- Keeps a swinging lock arm up against the belly of a drone. The arm holds a leg in flight.
- Datum: the arm's upright swivel axis; x points to the arm's tip in its locked position.
- The arm is one piece: a 26 mm flange on top, a 19.4 mm hub below it, then the arm itself, which leaves sideways and ends in a tip of 12 × 15 mm.
- The flange turns in a recess of the belly. The retainer's upper face sits against a seat 0.15 mm below the flange.
- Two 2.2 mm tapping screws go up into the belly at x = -15.5, y = ±7.
- Load: a landing pushes the tip up with 26 N, 50 mm from the axis.
- The arm swings 105°; the hub must stay free.
- Splashes, grit from the floor. 120 a year.

A closed ring with a 20 mm bore would pass the arm's tip, which is 19.2 mm across its corners, but it must be threaded over the tip and worked round the bend to the hub. A flat U is easier to fit: it slides in from behind the hub. Its slot is 20 mm wide, 0.3 mm clear of the hub on each side, and it covers 3 mm of the flange's edge. The legs of the U run 9 mm past the axis, so they support the flange over more than half its round.

When the tip is pushed up, the flange bears on the belly in front and presses down on the retainer behind. About the flange's front edge, that is 26 N × 37 mm over about 24.5 mm, or 39 N. The closed end of the U and both screws lie on that side. From the screws to the middle of the covered edge is 4 mm. Across the screw holes, 15.4 mm of 1.5 mm sheet remain, and see about 27 MPa.

A flat outline in thin sheet is a plain laser job. Tumbling takes off the burr that would scrape the flange, and anodising protects the face.

The part in build123d (millimetres):

```python
"""Lock retainer. Slides in under the lock's flange from the side."""

from build123d import *

SMALL_CLEAR = 2.6
PUSH = 0.3  # gap between the hub and the slot, on each side
LOCK_HUB_D = 19.4
LOCK_FLANGE = (2.3, 5.35)
LOCK_PLAY = 0.15
LOCK_RING_D, LOCK_SCREW, RETAINER_T = 31, (-15.5, 7), 1.5
X = Vector(1, 0, 0)
Z = Vector(0, 0, 1)
ADD = Mode.ADD
CUT = Mode.SUBTRACT
ON_FACE = (Align.CENTER, Align.CENTER, Align.MIN)
SIDES = (-1, 1)
FAR = 500


def span(a, b=None):
    """Limits in rising order; one number gives plus and minus."""
    return (-a, a) if b is None else (min(a, b), max(a, b))


def outline(points, r=0, grow=0):
    """A polygon, grown or shrunk, with rounded corners."""
    turn = sum(a[0] * b[1] - a[1] * b[0] for a, b in zip(points, [*points[1:], points[0]]))
    with BuildSketch() as sketch:
        Polygon(*(points if turn > 0 else points[::-1]), align=None)
        if grow:
            offset(amount=grow, kind=Kind.INTERSECTION)
        if r:
            fillet(sketch.vertices(), r)
    return sketch.sketch


def rectangle(us, vs, r=0):
    return outline([(us[0], vs[0]), (us[1], vs[0]), (us[1], vs[1]), (us[0], vs[1])], r)


def pad(sketch, plane, limits, mode=ADD):
    """Extrudes a sketch between two distances from a plane; on Plane.XZ they are values of y."""
    a, b = (-limits[1], -limits[0]) if plane == Plane.XZ else limits
    extrude(plane.offset(a) * sketch, amount=b - a, dir=plane.z_dir, mode=mode)


def block(xs, ys, zs, r=0, mode=ADD):
    pad(rectangle(xs, ys, r), Plane.XY, zs, mode)


def bosses(points, way, d, length, mode=ADD):
    with Locations(*[Plane(p, z_dir=way) for p in points]):
        Cylinder(d / 2, length, align=ON_FACE, mode=mode)


def holes(points, way, d, depth):
    bosses(points, way, d, depth, CUT)


def slots(points, way, along, size, depth, mode=CUT):
    with BuildSketch(*[Plane(p, x_dir=along, z_dir=way) for p in points]) as sketch:
        SlotOverall(*size)
    extrude(sketch.sketch, amount=depth, dir=way, mode=mode)


def lock_seat():
    """The ring round a leg lock's flange, with the lug for its retainer's screws."""
    with BuildSketch() as sketch:
        Circle(LOCK_RING_D / 2)
        add(rectangle((LOCK_SCREW[0] - 3.3, 0), span(LOCK_SCREW[1] + 3.3), 3))
    return sketch.sketch


LOCK_SCREWS = [(LOCK_SCREW[0], s * LOCK_SCREW[1], LOCK_FLANGE[0] - LOCK_PLAY) for s in SIDES]

r = (LOCK_HUB_D + 2 * PUSH) / 2
with BuildPart() as retainer:
    pad(lock_seat(), Plane.XY, (0, RETAINER_T))
    slots([(LOCK_RING_D / 2, 0, 0)], Z, X, (LOCK_RING_D + 2 * r, 2 * r), RETAINER_T)
    block((r - 1, FAR), span(FAR), (0, RETAINER_T), mode=CUT)
    holes([(x, y, 0) for x, y, _ in LOCK_SCREWS], Z, SMALL_CLEAR, RETAINER_T)

result = retainer.part
```
